Inside a prosthetic foot, the keel carries the wearer from the ankle to heel and toe, and springs a little. Datum: x forward from the shin's axis, y across, z up from the floor.

- Ankle block: 26 long, 36 wide, from z = 48.5 up. Four M5 bolts run along x through it, at y/z 0/66.5, 0/53.5, 8/60 and -8/60.
- Ankle core, bedded in epoxy: a tenon 25.6 long and 23.8 wide, corner radius 6.4, centred on the axis, ending at z = 18. Its part from x = -12.8 to 1 runs on down through the keel.
- Shin collar: underside at z = 78, 43 long. It rocks about y at z = 101 and must land flat on the keel at 7.9 degrees.
- Foot screws, M3 along y, to be cleared at x/z -55/14, -34/25.5, 0/38.5, 37/38, 46.5/11, 66/27, 105.5/16, 158.5/15.

Stay within x = -50 to 150, 68 wide, above z = 2. A step puts 1,154 N up at x = 113. Damp; 100 a year.

The load at the ball decides the toe blade. I take glass-filled PA6, stiff and strong yet still springy, and mill its profile from plate, half from each side. At 100 a year that needs no mould.

- **Toe blade:** 64 wide, tapering forward. At x = 66 it is 14 deep: 1,154 N × 47 mm / 2,090 mm³ = 26 MPa. That is close to what the moist material endures, so it wants a fatigue test.
- **Side profile:** long curves pass above and below the foot screws, so no notch weakens a blade.
- **Uprights:** two, 5 thick and 36 wide, hold the ankle block between them. Their tops slope by 7.9 degrees, so the collar lands flat. Seats 1.5 deep at the back keep the bolts' nuts from turning.
- **Mortise:** 0.1 mm larger than the tenon all round, for epoxy. Its floor at z = 18 takes the weight. The through part behind it gives the tenon a longer lever, which spares the uprights.

The part in build123d (millimetres):

```python
"""Keel."""

from functools import cache
from math import cos, radians, sqrt, tan
from build123d import *

CLEARANCE_HOLE = {3: 3.4, 4: 4.5, 5: 5.5}  # ISO 273, medium
NUT = {3: (5.5, 2.4), 5: (8, 4.7)}  # ISO 4032: across flats, height
PUSH_PLAY = 0.2  # a side, between a nut and its seat
NUT_SEAT_DEPTH, NUT_SEAT_R = 1.5, 1  # milled seats that keep the ankle's nuts from turning
ANKLE_Z = 60  # middle of the four screws
ANKLE_SCREWS = [(0, 6.5), (0, -6.5), (8, 0), (-8, 0)]  # y, z
ANKLE_PIVOT, ANKLE_RANGE = 101, 7.9  # height about which the shin's collar rocks, and its angle each way to the stop, which no step reaches
BLOCK_T = 26
NECK_Z = 42
TENON_T = BLOCK_T - 0.2
TENON_W = 24
TENON_R = 6.5
TENON_SEAT = 18
PRONG_T = 14
UPRIGHT_T, UPRIGHT_W, UPRIGHT_R, UPRIGHT_EDGE_R, UPRIGHT_EDGE_FROM = 5, 36, 6, 1.5, 44.5
UPRIGHT_X = BLOCK_T / 2 + UPRIGHT_T
KEEL_UNDER = [(-45, 3.6, 1.5), (-20, 3, 40), (14, 13.2, 40), (46.5, 16, 22), (62.5, 8.4, 40), (108, 2.6, 60), (124, 2.6, 40), (132, 4, 1.5)]
KEEL_TOE_TOP = [(132, 9, 1.5), (104, 12, 30), (78, 20.2, 20), (63, 22.5, 10), (54.5, 39.5, 14), (34.5, 32.7, 12), (UPRIGHT_X, 40, 6.5)]
KEEL_SADDLE = (33.5, 6.5)  # between the uprights: height, radius
KEEL_HEEL_TOP = [(-UPRIGHT_X, 41.5, 8), (-26, 32, 10), (-30, 12, 8), (-45, 8.5, 1.5)]
KEEL_W, KEEL_SHOULDER = 64, [(-41, 18, 20), (10, 39, 40)]  # from this line it widens at 45 degrees from the width of its uprights
KEEL_STEP = (KEEL_W - UPRIGHT_W) / 2
INNER_Z = 78


def hexagon(flats):
    """The corner radius of a hexagon."""
    return flats / sqrt(3)


def rounded_outline(corners):
    """A sketch through corners (u, v, radius)."""
    with BuildSketch(mode=Mode.PRIVATE) as outline:
        Polygon(*[corner[:2] for corner in corners], align=None)
        for u, v, radius in corners:
            if radius:
                fillet(outline.vertices().sort_by_distance((u, v, 0))[0], radius)
    return outline.sketch


def nut_seat():
    """For an ISO 4032 or ISO 7040 M5 nut."""
    with BuildSketch(mode=Mode.PRIVATE) as seat:
        RegularPolygon(hexagon(NUT[5][0] + 2 * PUSH_PLAY), 6, rotation=30)
        fillet(seat.vertices(), NUT_SEAT_R)
    return seat.sketch


def stop_height(x):
    """The tops of the uprights slope as the collar's underside does at the ankle's stop, so that the two meet flat."""
    return ANKLE_PIVOT + (INNER_Z - ANKLE_PIVOT) / cos(radians(ANKLE_RANGE)) - abs(x) * tan(radians(ANKLE_RANGE))


def keel_profile():
    """The keel from the side: x, z."""
    front = [(UPRIGHT_X, stop_height(UPRIGHT_X), 0), (BLOCK_T / 2, stop_height(BLOCK_T / 2), 0), (BLOCK_T / 2, *KEEL_SADDLE)]
    return rounded_outline([*KEEL_UNDER, *KEEL_TOE_TOP, *front, *[(-x, z, r) for x, z, r in front[::-1]], *KEEL_HEEL_TOP])


def keel_shoulder():
    """The part of the keel's side that stands out beyond the uprights: x, z."""
    beyond, below = KEEL_UNDER[-1][0] + 2 * KEEL_STEP, -2 * KEEL_STEP
    return rounded_outline([*KEEL_SHOULDER[::-1], (KEEL_SHOULDER[0][0], below, 0), (beyond, below, 0), (beyond, KEEL_SHOULDER[-1][1], 0)])


def tenon_section(length, gap=0.0):
    """The keel's mortise, from the rear upright forward; with a gap, the core in it."""
    with BuildSketch(mode=Mode.PRIVATE) as section:
        with Locations(((length - TENON_T) / 2, 0)):
            RectangleRounded(length - 2 * gap, TENON_W - 2 * gap, TENON_R - gap)
    return section.sketch


@cache
def keel_blank(play=0.0):
    """Blades and uprights without rounds and holes; with play, their seat in the foot halves."""
    with BuildPart() as keel:
        with BuildSketch(Plane.XZ):
            add(keel_profile())
            if play:
                offset(amount=play)
        extrude(amount=KEEL_W / 2 + play, both=True)
        with BuildPart(mode=Mode.INTERSECT):
            with BuildSketch(Plane.XZ.offset(UPRIGHT_W / 2 + play)):
                add(keel_shoulder())
            extrude(amount=KEEL_STEP + 0.5, taper=45)
            mirror(about=Plane.XZ)
            Box(4 * KEEL_UNDER[-1][0], UPRIGHT_W + 2 * play, 4 * INNER_Z)
    return keel.part


with BuildPart() as keel:
    add(keel_blank())
    fillet(keel.edges().filter_by(lambda edge: edge.center().Z > ANKLE_Z + UPRIGHT_R and abs(edge.center().Y) > 1), UPRIGHT_R)
    with BuildSketch(Plane.XY.offset(UPRIGHT_EDGE_FROM)):
        with GridLocations(BLOCK_T + UPRIGHT_T, 0, 2, 1):
            Rectangle(UPRIGHT_T + 1, UPRIGHT_W + 1)
            RectangleRounded(UPRIGHT_T, UPRIGHT_W, UPRIGHT_EDGE_R, mode=Mode.SUBTRACT)
    extrude(amount=INNER_Z, mode=Mode.SUBTRACT)
    with BuildSketch(Plane.YZ.offset(-UPRIGHT_X)):
        with Locations([(y, ANKLE_Z + z) for y, z in ANKLE_SCREWS]):
            Circle(CLEARANCE_HOLE[5] / 2)
    extrude(amount=2 * UPRIGHT_X, mode=Mode.SUBTRACT)
    with BuildSketch(Plane.YZ.offset(-UPRIGHT_X)):
        with Locations([(y, ANKLE_Z + z) for y, z in ANKLE_SCREWS]):
            add(nut_seat())
    extrude(amount=NUT_SEAT_DEPTH, mode=Mode.SUBTRACT)
    for length, bottom in ((TENON_T, TENON_SEAT), (PRONG_T, 0)):
        with BuildSketch(Plane.XY.offset(bottom)):
            add(tenon_section(length))
        extrude(amount=NECK_Z - bottom, mode=Mode.SUBTRACT)

result = keel.part
```
